Something must stop a roller cage from walking off its eccentric. The place is a crankshaft in a robot reducer, with six such places in each unit, so 18,000 pieces a year.

From the crank's axis: the journal is 35 mm in diameter. The eccentric beside it is 50 mm, its centre 2.75 mm off. Around the eccentric, and centred on it, runs a cage from 55 to 65 mm diameter. A tapered bearing's inner ring is pressed on the journal against your part and clamps it to the eccentric's end face; that ring's back is 53 mm across. The bore around the bearing and your part is 72 mm, and the bearing can stand up to 3 mm off the eccentric. The cage itself runs in a disc's 70 mm bore, centred on the eccentric and chamfered 1.25 mm. The disc's face lies only 0.1 mm back from the eccentric's end face, so your part must clear the edge of that bore too.

The cage rubs lightly, at 600 rpm, in oil. The part's thickness enters the setting of the bearing.

On the eccentric's far side the cage begins 30.25 mm from the crank's axis, while the bearing ring reaches only 26.5. The ring alone can't hold the cage there. A flat washer of 66 mm covers 2.75 mm of the cage's 5 mm width at that point, and keeps 3 mm clear of the surrounding bore. On the near side the disc's chamfer begins 33.5 mm from the crank's axis, 0.5 mm outside the washer's rim, so the washer can't grow much.

The bore is 35.3 mm, so the washer drops over the journal, and the clamped bearing ring holds it without any fastening of its own.

At 2 mm thick it fits the space allowed. Because that thickness shifts the bearing, both faces are ground flat and parallel.

The cage rubs on it, so it is blanked from spring steel strip that is already hard. That avoids a later heat treatment, which could warp a thin ring. Tumbling takes off the burr, and 18,000 a year pays for the tool.

The part in build123d (millimetres):

```python
"""Crank washer."""

from build123d import *

TAPER_BORE = 35
SHIM_PLAY = 0.3
WASHER_D, WASHER_T = 66, 2
outer = WASHER_D
inner = TAPER_BORE + SHIM_PLAY
thickness = WASHER_T

with BuildPart() as ring:
    with BuildSketch():
        Circle(outer / 2)
        Circle(inner / 2, mode=Mode.SUBTRACT)
    extrude(amount=thickness)

result = ring.part
```
